At each end of the motor's stator the end turns lie in three tiers, and wires of different phases touch where the tiers meet. This part is the electrical barrier between the middle and outer tiers.

- Datum: the end face of the stator core, measured outward, and the motor's axis.
- The slot insulation stands out 2 mm. The end turns run from there to 21 mm.
- The two tiers leave a ring-shaped gap for the barrier, from radius 41.95 to 42.30 mm.
- Supply is 200 V three-phase, so 200 × √2 = 283 V peak between lines.
- The winding runs warm and is soaked in varnish after assembly. Nothing moves.

Each motor takes two, so we need 12,000 a year.

The barrier has to keep 283 V apart in a gap of only 0.35 mm, so I use polyester film, which insulates well when thin. At 0.25 mm it sees 283 / 0.25 = 1.1 kV/mm, far below what such film withstands. It also leaves 0.05 mm free on each side, so it can be slid between the tiers without scraping the wire's enamel.

The piece is a plain strip, die-cut from film and laid round into a closed ring of 84 mm inside diameter. That takes π × 84 = 264 mm of strip for one turn. Cut to that length, its ends would only butt, and where they parted the phases would have nothing but enamel between them. So the strip is cut 275 mm long, and its ends lap by about 10 mm. The lap is 2 × 0.25 = 0.5 mm thick, 0.15 mm more than the gap, so the wires there must be eased apart as it goes in, before the varnish. It reaches radius 42 + 0.5 = 42.5 mm, so I ask the winding's designer to widen the gap to 42.55 mm there.

Its width is 21 − 2 = 19 mm. With its outer edge flush with the end turns at 21 mm, the inner edge lies 2 mm from the core, where it meets the slot insulation. A strip 18 mm wide would stop 1 mm short, and over that 1 mm the two tiers would have only the wire's enamel between them. The gap has to run just as deep, so I ask that of the winding's designer too.

CAD program (CadQuery, mm):

```python
"""Outer phase paper, laid round. z = 0 is its inner edge, 2 mm outward from the core's end face."""

import cadquery as cq

LINER_T = 0.25
PHASE_R = (38, 42)
PAPER_L = 19  # from the slot insulation to the end of the end turns
LAP = 10  # the strip's ends lap, so that no slit opens between the phases

bore = 2 * PHASE_R[1]
d = 2 * (PHASE_R[1] + LINER_T)
length = PAPER_L

turn = cq.Workplane("XY").circle(d / 2).circle(bore / 2).extrude(length)

# one end of the strip lies over the other
over = cq.Workplane("XY").circle(d / 2 + LINER_T).circle(d / 2).extrude(length)
ends = cq.Workplane("XY").center(0, d / 2).rect(LAP, LAP).extrude(length)

result = turn.union(over.intersect(ends))
```
